The floor closes the underside of a tracked robot's chassis and carries its battery. Datum: on the chassis's centre line, 215 mm ahead of its rear outer face; x across, y forward.

- Two side plates stand on it at x = ±138 to ±148 mm, with M5 threads at x = ±143, y = -148, -20, 120, 260 and 383.
- Two battery rails have M5 threads at x = ±125, y = -110, 85 and 280.
- An 18 kg battery, 236 x 470 mm, rests between the rails; it and they run from y = -150 to 320.
- Two contactors have M4 threads at x = ±50 and ±100, y = 385.
- A brake chopper is screwed down from above with M4 at x = 0, y = 375 and 435.
- End skins surround it: inner faces at x = ±148, y = -213 and 448, inner corner radius 18. They reach to y = -160 and 395; between these it may extend to x = ±155.
- Water that gets in must run out. Mud and stones below.
- 20 a year.

This is a flat plate with many holes, so I cut it by laser from 3 mm 6061-T6; at 20 a year it needs no tool. Taken as a strip on the two sides, 286 mm between screw lines, the battery bends it by 177 x (286 / 4 - 236 / 8) = 7,400 N mm. Over its 470 mm length that is 10.5 MPa, and a threefold jolt gives 32.

At both ends the outline stays 0.3 mm inside the skins, with 17.7 mm corners. Between them it widens to x = ±151, 3 mm past the side plates, and stops 1 mm short of the skins' edges. Sides and rails get 5.5 mm holes for M5 screws from below, and the contactors 4.5 mm holes. The chopper is screwed from above, so its two holes are threaded M4 in the plate itself. Four 6.6 mm drains lie near the corners, clear of battery and rails.

The part in build123d (millimetres):

```python
"""Floor."""

from build123d import *

def both_sides(spots):
    """Each spot, and its mirror image in x."""
    return [(side * x, *rest) for x, *rest in spots for side in ((1, -1) if x else (1,))]


CLEAR = {2: 2.4, 2.5: 2.9, 3: 3.4, 4: 4.5, 5: 5.5, 6: 6.6, 8: 9, 10: 11}
CHASSIS_W = 300
CHASSIS_Y = (-215, 450)
CHASSIS_R = 20
SKIN_T = 2
FLOOR_T = 3
SIDE_T = 10
END_LAP = 55
EAVES = 3
SIDE_X = CHASSIS_W / 2 - SKIN_T
EDGE_SCREWS_Y = (-148, -20, 120, 260, 383)
BATTERY = (236, 470, 94)
RAIL_T = 12
RAIL_PLAY = 1
RAIL_SCREWS_Y = (-110, 85, 280)
RAIL_X = BATTERY[0] / 2 + RAIL_PLAY + RAIL_T / 2
DRAINS, DRAIN_D = both_sides([(105, -185), (105, 425)]), 6.6
CONTACTOR_AT = both_sides([(75, 385)])
CONTACTOR_FEET = both_sides([(25, 0)])
BOX_FEET = [(0, -30), (0, 30)]
CHOPPER_AT = (0, 405)
DOWN = (Align.CENTER, Align.CENTER, Align.MAX)
CUT = Mode.SUBTRACT


def on_top(spots, z):
    return [Pos(x, y, z) for x, y in spots]


def drill(places, d, depth):
    with Locations(*places):
        Cylinder(d / 2, depth, align=DOWN, mode=CUT)


def outline(corners, plane=Plane.XY, radius=0):
    """A polygon as a sketch; a third number rounds that corner."""
    with BuildSketch(plane) as sketch:
        points = [c[:2] for c in corners]
        area = sum(a[0] * b[1] - b[0] * a[1] for a, b in zip(points, points[1:] + points[:1]))
        Polygon(*(points if area > 0 else points[::-1]), align=None)
        for corner in corners:
            if r := corner[2] if len(corner) > 2 else radius:
                fillet(sketch.vertices().sort_by_distance(corner[:2])[0], r)
    return sketch.sketch


def plan(xs, ys, radius, z=0):
    return outline([(xs[0], ys[0]), (xs[1], ys[0]), (xs[1], ys[1]), (xs[0], ys[1])], Plane.XY.offset(z), radius)


def shifted(spots, *centres):
    return [(x + cx, y + cy) for cx, cy in centres for x, y in spots]


EDGE_SCREWS = both_sides([(SIDE_X - SIDE_T / 2, y) for y in EDGE_SCREWS_Y])
RAIL_SCREWS = both_sides([(RAIL_X, y) for y in RAIL_SCREWS_Y])


def chassis_plan():
    """Inside the two end skins, and out under and past the side plates between them."""
    inset, lap = SKIN_T + 0.3, END_LAP + 1
    with BuildSketch() as sketch:
        add(plan((inset - CHASSIS_W / 2, CHASSIS_W / 2 - inset), (CHASSIS_Y[0] + inset, CHASSIS_Y[1] - inset), CHASSIS_R - inset))
        add(plan((-SIDE_X - EAVES, SIDE_X + EAVES), (CHASSIS_Y[0] + lap, CHASSIS_Y[1] - lap), 2))
    return sketch.sketch


with BuildPart() as floor:
    extrude(chassis_plan(), FLOOR_T)
    drill(on_top(EDGE_SCREWS, FLOOR_T), CLEAR[5], FLOOR_T)
    drill(on_top(RAIL_SCREWS, FLOOR_T), CLEAR[5], FLOOR_T)
    drill(on_top(shifted(CONTACTOR_FEET, *CONTACTOR_AT), FLOOR_T), CLEAR[4], FLOOR_T)
    drill(on_top(shifted(BOX_FEET, CHOPPER_AT), FLOOR_T), 4, FLOOR_T)
    drill(on_top(DRAINS, FLOOR_T), DRAIN_D, FLOOR_T)

result = floor.part
```
